This upright carries the slide that steadies tall gears on our hobbing machine.

Distances are in mm from the table's axis, heights from the bed's ways. It stands on the saddle's tail: top at 225, from 690 to 1275, 770 wide, hollow within 270 of the middle. The table's rim, radius 675, reaches up to 300.

The slide's dovetail groove, gib fitted, is 370 wide at 560 and 324 at 600. Its lower end travels from 755 to 1155. Its nut, 70 wide and 80 high, moves between middles of 1120 and 1520 on a Tr50 screw at 670. That screw's 40 mm foot needs a thrust face at 1015; a side crank turns it through mitre gears at 880.

The slide's arm brings 10.7 kN sideways at 1452. For gears over 1120 across, the upright comes off by crane and must return exactly. Coolant splashes it. 20 a year.

Stiffness matters more than strength here, so the upright is a hollow box of GJL-300 with 22 mm walls, which thin to 18 mm where the front leans back most, just below the dovetail. It is cast round a foam pattern, because 20 a year pay for no permanent tooling, then milled and bored; its dovetail is scraped.

At the foot the box is about 570 × 540 mm. There 10.7 kN × 1.14 m = 12 kN m gives roughly 1.5 MPa in bending. It tapers to 335 × 444 mm at the top, where the moment is small. Below the dovetail the front leans back, and the foot starts 20 mm clear of the table's rim. A plain dovetail would leave no room: its face is at 560, so a gear 1120 mm across that reaches above 740 would rub on it. A hollow 160 mm wide and 5 mm deep therefore runs down the middle of that face, the only place where a round gear comes so near, and keeps it 5 mm clear. The 105 mm left on either side still guide the slide, which stays as it is.

A slot 76 × 480 mm through the dovetail lets the nut travel 400 mm, and its ends stop the slide. Inside, a shelf 37 mm thick carries the screw, and a bored boss takes the crank.

Eight M24 screws stand 312 mm either side of the middle, outside the tail's hollow. Two 16 mm dowels restore the position, and two M16 eye bolts in the top take the crane's slings. The upright's own 600 kg or so lie at 850, and some 260 kg of slide, arm and screw at about 415, so the whole has its centre near 720. The eye bolts stand at 720 too, so it hangs plumb, as long as the arm is locked over the table. A lifting bar through the box would have to pass behind the screw and its nut, at about 780: on that the upright would lean toward the table by more than 10° and jam on the dowels. With the slings no more than 45° from upright, the two eye bolts may carry 1000 kg, against 860 kg here.

The model, in FreeCAD:

```python
"""Support column."""

from math import atan2, degrees
import FreeCAD as App
import Part
from FreeCAD import Vector

X, Y, Z = Vector(1, 0, 0), Vector(0, 1, 0), Vector(0, 0, 1)
HERE = App.Placement()


def both(half, middle=0):
    return middle - half, middle + half


def grid(us, vs):
    return [(u, v) for u in us for v in vs]


def pos(x, y, z=0):
    return App.Placement(Vector(x, y, z), App.Rotation())


def facing(way, x=0, y=0, z=0):
    """A place whose z axis points along way, which is level; its y axis points up."""
    return App.Placement(Vector(x, y, z), App.Rotation(Z.cross(way), Z, way, "ZXY"))


CLEARANCE, COUNTERBORE = 26, 40  # of M24 screws
PLAY = 0.06  # of running fits
FEED_BEVEL_BACK = 90
SADDLE_X = (-600, 1275)
TAIL_X, TAIL_Y, TAIL_H = 690, (470, 385), 225
SUPPORT_FRONT, SUPPORT_BACK, SUPPORT_Y = 600, (1270, 935), (270, 222)
SUPPORT_Z, SUPPORT_R, SUPPORT_WALL = (310, 1625), 60, 22
SUPPORT_GRIP = 55
SUPPORT_BOLTS = [pos(x, y, TAIL_H) for x, y in grid((770, 910, 1050, 1190), both(312))]
SUPPORT_DOWELS = [pos(x, y, TAIL_H) for x, y in ((840, -312), (1120, 312))]
SUPPORT_EYES = [pos(720, y, SUPPORT_Z[1]) for y in both(120)]  # M16 for eye bolts, over the centre of all that is lifted
DOVETAIL_X, DOVETAIL_Y, DOVETAIL_FOOT = 560, (185, 162), 740
HOLLOW = (160, 5)  # width and depth, down the dovetail's face: it clears a gear 1120 across
LIFT_X = 670
CRANK_Z = 880
CRANK_FACE = -262
LIFT_D = 50
LIFT_TRAVEL = 400
LIFT_STEP = (CRANK_Z + 98, CRANK_Z + 135)
CRANK_BUSH_D = 52
LIFT_NUT_Z, LIFT_NUT = 1520, (70, 80)


def block(xs, ys, zs, r=0):
    """A block between limits; r rounds its upright edges."""
    solid = Part.makeBox(xs[1] - xs[0], ys[1] - ys[0], zs[1] - zs[0], Vector(xs[0], ys[0], zs[0]))
    if r:
        upright = [e for e in solid.Edges if abs(e.tangentAt(e.FirstParameter).z) > 0.99]
        solid = solid.makeFillet(r, upright)
    return solid


def boss(d, span, *places):
    """A cylinder over span along the z axis of each place."""
    solid = Part.makeCylinder(d / 2, span[1] - span[0], Vector(0, 0, span[0]))
    return [solid.transformed(at.toMatrix()) for at in places or [HERE]]


def prism(corners, way, span):
    """An outline in (y, z), (x, z) or (x, y), extruded over span along X, Y or Z.

    Its corners are (u, v) or (u, v, radius).
    """
    def point(u, v, w):
        if way == X:
            return Vector(w, u, v)
        if way == Y:
            return Vector(u, w, v)
        return Vector(u, v, w)

    points = [point(c[0], c[1], span[0]) for c in corners]
    face = Part.Face(Part.makePolygon(points + points[:1]))
    solid = face.extrude(way * (span[1] - span[0]))
    for u, v, radius in (c for c in corners if len(c) == 3):
        middle = point(u, v, (span[0] + span[1]) / 2)
        solid = solid.makeFillet(radius, [e for e in solid.Edges if e.CenterOfMass.distanceToPoint(middle) < 0.01])
    return solid


def pad(size, span, at=HERE, r=0):
    """A rectangle about a place, over span along its z axis."""
    return block(both(size[0] / 2), both(size[1] / 2), span, r).transformed(at.toMatrix())


def support_body(inset):
    """The support's tapered body, or with an inset its core."""
    front = SUPPORT_FRONT + inset
    sections = []
    for back, y, z in zip(SUPPORT_BACK, SUPPORT_Y, (SUPPORT_Z[0], SUPPORT_Z[1] - inset)):
        points = [Vector(front, inset - y, z), Vector(back - inset, inset - y, z),
                  Vector(back - inset, y - inset, z), Vector(front, y - inset, z)]
        sections.append(Part.makePolygon(points + points[:1]))
    body = Part.makeLoft(sections, True, True)
    body = body.makeFillet(SUPPORT_R - inset, [e for e in body.Edges if e.CenterOfMass.x > SUPPORT_FRONT + 50
                                               and e.CenterOfMass.z > SUPPORT_Z[0] + 1])
    room = prism([(500, SUPPORT_Z[0]), (TAIL_X + 10 + inset, SUPPORT_Z[0]),
                  (SUPPORT_FRONT + 45 + inset, DOVETAIL_FOOT - 70, 100),
                  (SUPPORT_FRONT - 1 + inset, DOVETAIL_FOOT), (500, DOVETAIL_FOOT)], Y, both(400))
    return body.cut(room)  # room for the work


def dovetail(span):
    wide, narrow = DOVETAIL_Y
    return prism([(DOVETAIL_X, -wide), (SUPPORT_FRONT, -narrow), (SUPPORT_FRONT, narrow), (DOVETAIL_X, wide)], Z, span)


(low, top), crank = SUPPORT_Z, facing(Y, LIFT_X, 0, CRANK_Z)
lean = degrees(atan2(SUPPORT_BACK[0] - SUPPORT_BACK[1], top - low))
back = App.Placement(Vector(SUPPORT_BACK[0], 0, low), App.Rotation(Y, -lean)) * facing(X)
body, core = support_body(0), support_body(SUPPORT_WALL)

column = prism([(-TAIL_Y[1], TAIL_H), (TAIL_Y[1], TAIL_H), (350, low, 20), (-350, low, 20)], X, (TAIL_X + 5, SADDLE_X[1]))
column = column.fuse(body)
column = column.fuse(dovetail((DOVETAIL_FOOT, top))).removeSplitter()
column = column.fuse(pad((215, 290), (-5, 6), back * pos(0, 690), 45))
column = column.fuse(pad((80, 55), (-5, 14), back * pos(0, 1250), 8))
column = column.cut(core)
column = column.cut(block((TAIL_X + 45, SADDLE_X[1] - 45), both(230), (TAIL_H, low), 40))
column = column.fuse(boss(76, (CRANK_FACE, -FEED_BEVEL_BACK - 2), crank))
column = column.cut(boss(CRANK_BUSH_D, (CRANK_FACE, 0), crank))
column = column.fuse(block((SUPPORT_FRONT, LIFT_X + 45), both(60), LIFT_STEP)).removeSplitter()
column = column.cut(boss(40 + PLAY, LIFT_STEP, pos(LIFT_X, 0)))
column = column.cut(boss(LIFT_D + PLAY, (LIFT_NUT_Z, top), pos(LIFT_X, 0)))
column = column.cut(block((DOVETAIL_X, SUPPORT_FRONT + SUPPORT_WALL), both(LIFT_NUT[0] / 2 + 3),
                          (LIFT_NUT_Z - LIFT_TRAVEL - LIFT_NUT[1] / 2, LIFT_NUT_Z + LIFT_NUT[1] / 2)))
column = column.cut(block((SUPPORT_FRONT, LIFT_X), (-85, 70), (CRANK_Z - 100, LIFT_STEP[0])))
column = column.cut(block((DOVETAIL_X, DOVETAIL_X + HOLLOW[1]), both(HOLLOW[0] / 2), (DOVETAIL_FOOT, top)))
column = column.cut(boss(16, (-30, 0), *SUPPORT_EYES))
column = column.cut(boss(16, (0, low - TAIL_H), *SUPPORT_DOWELS))
column = column.cut(boss(CLEARANCE, (0, SUPPORT_GRIP), *SUPPORT_BOLTS))
column = column.cut(boss(COUNTERBORE, (SUPPORT_GRIP, SUPPORT_GRIP + 40), *SUPPORT_BOLTS))

result = column.removeSplitter()
Part.show(result)
```
